Between a racing propeller and its lock nut we need a loose piece that spreads the nut's force over the plastic hub.

It slides on an M5 motor stud. Below it is the flat top of the hub. Above it is an M5 lock nut, 8 mm across flats, tightened to 1.5 N m. The hub is driven by friction alone, against a peak motor torque of 0.11 N m, so all of the nut's force must reach it. The piece spins at 27,000 rpm, which makes balance and low weight important. Propellers are changed at the trackside, often with cold fingers. The yearly need is 200.

A nut at 1.5 N m on M5 pulls with about 1.5 / (0.2 × 0.005) = 1500 N. Directly under an 8 mm nut, that would dig into a plastic hub. A 14 mm face spreads it over about 128 mm², or 12 MPa.

The bore is a plain 5.2 mm. With a thread, the washer could lock on the stud and keep the nut's force from the hub. A 0.3 mm lead-in on the underside helps it onto the stud.

I turn it from 6061-T6. The bearing face, bore and rim are cut in one chucking, so they run true to each other. On the 5 mm stud the bore's play still lets the piece sit 0.1 mm off centre. With its 0.76 g at 27,000 rpm that is a turning pull of 0.6 N, the price of a bore that slips on easily. The rim is 1.2 mm thick, and above it a cone rises to 8 mm diameter at a height of 2.8 mm. This puts depth under the nut and saves weight at the edge. The top face has 29 mm², so the nut presses with 52 MPa, well below yield. Black anodising finishes it.

The part in FreeCAD (millimetres):

```python
"""Propeller washer. Slides on the stud and passes the nut's force to the propeller's hub: 1.5 N m on the nut gives 1500 N, which holds ten times the motor's peak torque."""

import FreeCAD as App
import Part
from FreeCAD import Vector

LEAD_IN = 0.3  # chamfer at the lower end of the bore
WASHER_D, WASHER_BORE, WASHER_RIM, WASHER_TOP_D, WASHER_H = 14, 5.2, 1.2, 8, 2.8

bore = WASHER_BORE / 2
rim = Part.makeCylinder(WASHER_D / 2, WASHER_RIM)
top = Part.makeCone(WASHER_D / 2, WASHER_TOP_D / 2, WASHER_H - WASHER_RIM, Vector(0, 0, WASHER_RIM))
washer = rim.fuse(top)
washer = washer.cut(Part.makeCylinder(bore, WASHER_H))
washer = washer.cut(Part.makeCone(bore + LEAD_IN, bore, LEAD_IN))

result = washer.removeSplitter()
Part.show(result)
```
